This piece hides the screwed joint at the foot of a pedestal fan. Heights are from the floor, radii from the pole's axis.

- Two bars, each 20 mm wide and 32 mm high, cross under the pole and run out through the cover on four sides.
- On them lies a flange, 70 mm across, with its top at 36 mm. Four screw heads, 9.5 mm across, sit on a 27 mm radius and reach up to 40 mm.
- The pole is 35 mm thick. The cover goes on after the screws, from above, over a 37 mm thread at the pole's top.
- The buyer fits it by hand and lifts it again to reach the screws.
- It carries nothing but knocks from feet and vacuum cleaners.
- 200,000 a year, for a cheap product.

Nothing needs to hold the cover down, so it simply rests: the tops of its four openings sit on the bars at 32 mm, and the skirt ends 0.5 mm above the floor.

It is a PP moulding with walls of about 2 mm. The skirt narrows from 84 mm across at the floor to 77 mm at the shoulder, which clears the flange's edge by 2 mm. The ceiling passes about 1.5 mm over the screw heads. A narrower collar rises to 51 mm, and its 39 mm hole lets the 37 mm thread through.

Skirt and collar narrow upward, so a plain two-part mould does. The openings follow that rule: 22 mm wide at the floor and 20.9 at the top, which still leaves 0.4 mm each side of the bar.

The model, in OpenSCAD:

```openscad
// Base cover.

$fn = 96;

WALL = 2;  // of the mouldings
BAR_W = 20;
BAR_H = 32;
SKIRT_R = 42;
SHOULDER_R = 38.5;
SHOULDER_Z = 43;
BEAD_R = 29;
BEAD_Z = 51;
POLE_D = 35;
eps = 0.01;

function unit(v) = v / norm(v);

// The points of corner p between its neighbours a and b, as an arc if p has a fillet radius.
function corner(a, p, b) =
    len(p) == 2 ? [p] :
    let (
        tip = [p[0], p[1]],
        u = unit([a[0], a[1]] - tip),
        v = unit([b[0], b[1]] - tip),
        half = acos(u * v) / 2,
        centre = tip + unit(u + v) * p[2] / sin(half),
        start = tip + u * p[2] / tan(half) - centre,
        from = atan2(start[1], start[0]),
        sweep = -sign(cross(u, v)) * (180 - 2 * half),
        steps = ceil($fn * abs(sweep) / 360)
    )
    [for (i = [0:steps])
        let (t = from + sweep * i / steps)
        centre + p[2] * [cos(t), sin(t)]];

// A solid of revolution about Z through corners [r, z] or [r, z, fillet radius].
module turned(profile) {
    n = len(profile);
    rotate_extrude()
        polygon([for (i = [0:n - 1])
            each corner(profile[(i + n - 1) % n], profile[i], profile[(i + 1) % n])]);
}

// The openings of the base cover for the four legs.
module cover_slots() {
    bottom = BAR_W / 2 + 1;
    top = bottom - BAR_H / tan(89);
    for (a = [0, 90])
        rotate([90, 0, a])
            linear_extrude(2 * (SKIRT_R + 2), center = true)
                polygon([[-bottom, 0], [bottom, 0], [top, BAR_H], [-top, BAR_H]]);
}

// What lies inset under the base cover's skirt, shoulder and bead.
module base_cover_room(inset = WALL, floor_z = 0.5) {
    turned([
        [0, floor_z],
        [SKIRT_R - inset, floor_z],
        [SHOULDER_R - 0.9 * inset, SHOULDER_Z - inset, 6 - inset],
        [BEAD_R - inset, SHOULDER_Z + 1 - inset, 0.5 + inset / 2],
        [BEAD_R - 0.5 - inset, BEAD_Z - inset, 5 - inset],
        [0, BEAD_Z - inset]
    ]);
}

module cover() {
    difference() {
        base_cover_room(0);
        base_cover_room(floor_z = 0.5 - eps);
        cover_slots();
        cylinder(d = POLE_D + 4, h = BEAD_Z + eps);
    }
}

cover();
```
